- Supports the free leg of a robot's elbow fork, opposite the motor's driven disc, and turns with it.
- Datum: the back face of the motor's case, measured outward along the elbow axis.
- Bearing: 6 x 12 x 3 mm, from 0.5 to 3.5 mm, on a 6 mm boss of the case. It is slipped in, not pressed.
- Fork leg: inner face at 6 mm, 3.04 mm thick, with six countersunk 3.4 mm holes on an 18 mm circle. The fork slides on from the side.
- A fixed plate lies round the disc on the case, with a 26 mm hole.
- Until the bearing's compound sets, the disc must be free to shift 0.5 mm toward the case.
- Load: about 150 N radial, when the base swings the arm at its peak of 7.2 N m.
- Yearly need: 200.

Everything round the axis is concentric, so this is a turned disc with drilled holes. It is 24 mm in diameter, 1 mm a side inside the fixed plate, and 5.5 mm thick, from 0.5 to 6 mm off the case. The 0.5 mm gap lets it follow the fork's true width.

The bearing's seat is 12.03 mm, a slip fit for retaining compound, and 3 mm deep. A 1 mm shoulder behind it stops the outer ring and leaves a 10 mm opening.

Six M3 threads go right through on the 18 mm circle. Only about 1.5 mm of metal remains between thread and seat, and the same to the rim. I therefore use stainless 303, which is stronger in short threads than aluminium and still turns well. An M3x8 screw reaches 5 mm into the disc and stops 1 mm before the case.

The outer rim has a 0.5 mm chamfer that leads the fork on.

CAD program (build123d, mm):

```python
"""Elbow idler."""

import math
from collections import namedtuple
from build123d import *

LEFT = (-1, 0, 0)
DOWN = (0, 0, -1)
UP = (0, 0, 1)
SIDES = (-1, 1)
SLIP = 0.03
PITCH = {2: 0.4, 2.5: 0.45, 3: 0.5, 4: 0.7, 6: 1}
Servo = namedtuple("Servo", "length nose width height horn_d horn_h circle count horn_thread rows row_y thread boss sockets side_holes")
LARGE = Servo(72, 20, 40, 58, 30, 8, 24, 8, 3, (14.5, -46.5), 14.5, 4, None, [((-40, s * 20, z), (0, s, 0)) for s in SIDES for z in (-14, -28)], [(5, -40), (-25, -40)])
MEDIUM = Servo(64, 16, 34, 44, 24, 6, 18, 6, 3, (11, -22, -43), 12.5, 3, (6, 3.3), [((-48, 0, z), LEFT) for z in (-14, -30)], [])
HORN_GAP = 0.5
COLLAR_H = 2.5
Bearing = namedtuple("Bearing", "bore outer width ball count")
ELBOW_BEARING = Bearing(6, 12, 3, 1.6, 9)
IDLER_LEAD = 0.5  # leads the fork over the idler


def place(at, out=UP, x=None):
    return Location(Plane(origin=at, z_dir=out, x_dir=x))


def circle_points(diameter, count, start=0):
    return [(round(diameter / 2 * math.cos(a), 4), round(diameter / 2 * math.sin(a), 4)) for a in (math.radians(start + 360 * k / count) for k in range(count))]


def horn_points(servo):
    return circle_points(servo.circle, servo.count, 0 if servo.count == 6 else 180 / servo.count)


def outline(points, radius=0):
    """A polygon as a sketch; radius rounds all corners, or each by its own value."""
    radii = radius if isinstance(radius, (list, tuple)) else [radius] * len(points)
    with BuildSketch() as sketch:
        with BuildLine():
            Polyline(*points, close=True)
        make_face()
        for point, r in zip(points, radii):
            if r:
                fillet(sketch.vertices().sort_by_distance((*point, 0))[0], r)
    return sketch.sketch


def turned(profile, mode=Mode.ADD):
    revolve(Plane.XZ * outline(profile), Axis.Z, mode=mode)


Holes = namedtuple("Holes", "points along d depth thread blind sink ream", defaults=(False, False, 0, False))


def drill_depth(holes):
    return holes.depth + (0 if not holes.blind else 3 * PITCH[holes.d] if holes.thread else 1 if holes.ream else 0)


def core_d(holes):
    return round(holes.d - PITCH[holes.d], 2) if holes.thread else round(holes.d - 0.2, 1) if holes.ream else round(holes.d, 2)


def drill(*groups):
    for holes in groups:
        r = holes.d / 2
        profile = [(0, 0), *([(holes.sink / 2, 0), (r, holes.sink / 2 - r)] if holes.sink else [(r, 0)]), (r, holes.depth)]
        if holes.blind:
            core, end = core_d(holes) / 2, drill_depth(holes)
            profile += [(core, holes.depth), (core, end)] * (core < r) + [(0, end + 0.6 * core)]
        else:
            profile += [(0, holes.depth)]
        with BuildPart(mode=Mode.PRIVATE) as tool:
            turned(profile)
        with Locations([place(p, holes.along) for p in holes.points]):
            add(tool.part, mode=Mode.SUBTRACT)


def at_z(points, z):
    return [(x, y, z) for x, y in points]


def horn_threads(servo):
    return [Holes(at_z(horn_points(servo), servo.horn_h), DOWN, servo.horn_thread, servo.horn_h - horn_underside(servo))]


def horn_underside(servo):
    return HORN_GAP + (COLLAR_H if servo is LARGE else 0)


def idler_profile(servo, bearing):
    """From the servo's back outward: a disc like the horn, with the seat of its bearing."""
    r, seat, top, floor = servo.horn_d / 2, (bearing.outer + SLIP) / 2, servo.horn_h, HORN_GAP + bearing.width
    return [(seat - 1, top), (seat - 1, floor), (seat, floor), (seat, HORN_GAP + 0.3), (seat + 0.3, HORN_GAP), (r - 0.3, HORN_GAP), (r, HORN_GAP + 0.3), (r, top - IDLER_LEAD), (r - IDLER_LEAD, top)]


def idler_holes(servo):
    return [holes._replace(thread=True) for holes in horn_threads(servo)]


servo = MEDIUM
bearing = ELBOW_BEARING

with BuildPart() as disc:
    turned(idler_profile(servo, bearing))
    drill(*idler_holes(servo))

result = disc.part
```
